Both arms of a toy robot hang on one rod through its body, and each is turned by hand against friction. Design that rod. Distances are from the body's middle, the same on both sides.

- Inside the body, a brass tube of 3 mm outside and 1.8 mm bore runs out to 20.25. Its middle 2 mm will be squeezed onto the rod, down to a 1.4 mm bore.
- The body's wall ends at 20.5, with a 1.8 mm hole.
- A coil spring then pushes the arm outwards with 7 N.
- The arm's inner shell lies at 26.5 to 26.7, with a 1.8 mm hole.
- An M1.6 washer, 4 mm across, 0.3 mm thick and 1.7 mm in bore, lies outside that shell. The rod must hold it at 27.0.

The arm is still open when the rod goes in, and hollow beyond the washer. 2,000 a year.

The rod must pass every hole first and hold the washers afterwards, so it starts as plain wire and gets its heads in place. It is sawn from 1.6 mm C10C, which is soft enough to squeeze flat cold, and nickel-plated.

The wire is 57.2 mm long: 54 mm between the outer faces of the washers, and 1.6 mm beyond each. Those ends are flattened to 2.85 × 0.75 mm. They are then 1.15 mm wider than the washer's bore and cannot pull through.

Strength does not set the diameter. Where the tube is squeezed on, the rod is down to 1.4 mm, and 7 N gives 7 / 1.54 = 4.5 MPa. The washer's bore sets it. The squeezed waist also keeps rod and tube together, so the rod cannot slide sideways.

CAD program (FreeCAD, mm):

```python
"""Shoulder rod."""

import FreeCAD as App
import Part
from FreeCAD import Vector

TIN = 0.2
TORSO_W = 41
SHOULDER_GAP = 6
ARM_X = TORSO_W / 2 + SHOULDER_GAP
ROD_D = 1.6
TUBE_D = 3
CRIMP_D = 1.4
CRIMP_L = 2
FLAT_W, FLAT_T, FLAT_L = 2.85, 0.75, 1.6  # a wire's end, squeezed flat
WASHER_T = 0.3
ROD_END = ARM_X + TIN + WASHER_T
Z = Vector(0, 0, 1)
SIDES = (1, -1)


def wire_end(base, normal, bent):
    """The end of a wire beyond its washer."""
    if not bent:
        return Part.makeCylinder(ROD_D / 2, FLAT_L, base, normal)
    r = FLAT_T / 2
    x = FLAT_W / 2 - r
    a, b = base + Vector(-x, -r, 0), base + Vector(x, -r, 0)
    c, d = base + Vector(x, r, 0), base + Vector(-x, r, 0)
    slot = Part.Wire([
        Part.LineSegment(a, b).toShape(),
        Part.Arc(b, base + Vector(x + r, 0, 0), c).toShape(),
        Part.LineSegment(c, d).toShape(),
        Part.Arc(d, base + Vector(-x - r, 0, 0), a).toShape(),
    ])
    return Part.Face(slot).extrude(normal * FLAT_L)


def ring(d, bore, length, base):
    outer = Part.makeCylinder(d / 2, length, base)
    return outer.cut(Part.makeCylinder(bore / 2, length, base))


bent = True

rod = Part.makeCylinder(ROD_D / 2, 2 * ROD_END, Vector(0, 0, -ROD_END))
rod = rod.multiFuse([wire_end(Z * (side * ROD_END), Z * side, bent) for side in SIDES])
rod = rod.removeSplitter()
if bent:  # the tube's crimp sinks into it
    rod = rod.cut(ring(TUBE_D, CRIMP_D, CRIMP_L, Vector(0, 0, -CRIMP_L / 2)))

result = rod
Part.show(result)
```
